For moving a robot by fork truck, a bracket is screwed to the side of its turret. You design the back plate; two lengths of box tube for the tine, and a gusset over each, are welded to it.

Datum is the line through the two M20 threads in the turret, which are 125 to each side of the middle. The tubes are 140 deep, 100 high and 90 long. They sit 248 to each side, with their tops 37 below the datum. The gussets rise 66 above the tubes.

The turret turns above a round base. In the plate's plane that base fills the space 181 to each side of the middle, from 107 below the datum down, and must never be touched. Nor must the waist's stop, which is bolted to the base and passes the plate as the turret turns: in the same plane its holder fills 190 to each side, from 98 below the datum down, and its slider, nearer the middle, reaches up to 80 below.

Half the robot hangs on one bracket: 5.8 kN, doubled for a rough driver. One plate per robot, 120 a year.

The base dictates an arch: a crossbar over it and a leg down each side. The bar's underside is 69 below the screws, 38 over the base and 11 over the stop's slider. The legs start 203 from the middle, 22 clear of the base and 13 of the stop's holder. Each leg is 90 wide, like the tube that it backs, and the bar rises 31 above the screws to back the gussets.

With the doubled load each tube carries 5.8 kN, 80 out from the plate's middle. That twists the bar with 5.8 x 80 = 464 N m, and in a section of 100 by 20 gives 464,000 / (0.29 x 100 x 20²) = 40 MPa. Bending in its own plane adds about 21 MPa. So 20 mm of S235 is ample, and it welds without preheating.

It is laser-cut in one piece. The inside corners are rounded with 10 and 12 mm, and two 22 mm holes take the screws. The powder coat waits until after welding.

The part in CadQuery (millimetres):

```python
"""Fork plate. X runs from the middle, and Y is the height above the floor: the datum, the screws' line, is at Y = 327."""

import cadquery as cq

CLEAR = {3: 3.4, 4: 4.5, 5: 5.5, 6: 6.6, 8: 9, 10: 11, 12: 13.5, 16: 17.5, 20: 22}
FORK_SCREWS = [(-125, 327), (125, 327)]
FORK_T, FORK_BAR, FORK_Z, FORK_X = 20, 257, (190, 258, 358), 248
POCKET = (140, 100, 8, 90)

low, mid, high = FORK_Z
inner, outer = FORK_X - POCKET[3] / 2, FORK_X + POCKET[3] / 2
shoulder = low + POCKET[1] + 8

# corners of the right half, anticlockwise: (x, y, fillet radius)
half = [
    (inner, mid, 10),
    (inner, low, 4),
    (outer, low, 4),
    (outer, shoulder, 4),
    (FORK_BAR + 8, shoulder, 12),
    (FORK_BAR + 8, high, 6),
]
corners = half + [(-x, y, r) for x, y, r in reversed(half)]

result = cq.Workplane("XY").polyline([(x, y) for x, y, r in corners]).close().extrude(FORK_T)
for x, y, r in corners:
    result = result.edges("|Z").edges(cq.selectors.NearestToPointSelector((x, y, FORK_T / 2))).fillet(r)

result = (
    result.faces(">Z")
    .workplane(origin=(0, 0, FORK_T))
    .pushPoints(FORK_SCREWS)
    .hole(CLEAR[20])
)
```
